- Holds the plain-pivot side of a tilting air barrel above a steel turntable.
- Datum: turntable's top, on its turning axis; y points to this side.
- Tilt axis: level, 283 mm up, over the turning axis.
- The barrel's arm swings outside this piece; its bush flange runs at y = 125.
- A flexible air hose between the supports reaches y = 111.
- Pivot: an M8 × 20 screw clamps a 12 mm sleeve, 10 mm long, and a 1.6 mm washer against this piece.
- Screw heads, 10 mm wide, stand on the turntable at x ±93, y 93.
- Turntable's edge on this side: round, 156 mm from the turning axis, with corners out to x ±114, y 132.
- Load at the pivot: 100 N in the plane of tilt from jet and weight, 300 N sideways from jolts.
- Outdoors, in disinfectant mist. 40 a year.

There are only 14 mm between the hose and the arm's bush, which suits a flat plate better than a folded or boxed support. I laser-cut it from 8 mm S235 and weld its foot to the turntable.

The pivot's thread settles the thickness. After sleeve and washer, 8.4 mm of the M8 screw is left, so an 8 mm plate gives it a full diameter of thread without a nut on the hose side. The plate stands from y = 116 to 124, which leaves 5 mm to the hose and 1 mm to the bush.

The outline follows the bending. It is 216 mm wide at the foot, where the moment is greatest, and narrows to a rounded top 24 mm above the pivot. A 300 N jolt makes 85 N m at the foot, which is 37 MPa over 216 × 8² / 6 = 2,304 mm³.

The part in OpenSCAD (millimetres):

```openscad
// Near cheek, drawn with one face on y = 0; on the turntable it stands at y = 116 to 124 from the turning axis.

$fn = 96;

PIVOT_H = 283;
CHEEK_BASE = 108;
NEAR_T = 8;
TOP_HALF = 24;
TOP_H = PIVOT_H + 24;
TOP_R = 18;
PIVOT_D = 8;
eps = 0.01;

// Points of an arc about c, from angle a to angle b
function arc(c, r, a, b, steps = 24) =
    [for (i = [0 : steps]) let (t = a + (b - a) * i / steps) c + r * [cos(t), sin(t)]];

// Extrudes an x, z profile from y = a to y = b
module prism_y(a, b) {
    translate([0, b, 0])
        rotate([90, 0, 0])
            linear_extrude(height = b - a)
                children();
}

module cheek_outline() {
    lean = atan((CHEEK_BASE - TOP_HALF) / TOP_H);  // of the sides from upright
    x = TOP_HALF - TOP_R / tan(45 + lean / 2);
    z = TOP_H - TOP_R;
    polygon(concat(
        [[-CHEEK_BASE, 0], [CHEEK_BASE, 0]],
        arc([x, z], TOP_R, lean, 90),
        arc([-x, z], TOP_R, 90, 180 - lean)
    ));
}

difference() {
    prism_y(0, NEAR_T)
        cheek_outline();
    prism_y(-eps, NEAR_T + eps)
        translate([0, PIVOT_H])
            circle(d = PIVOT_D);
}
```
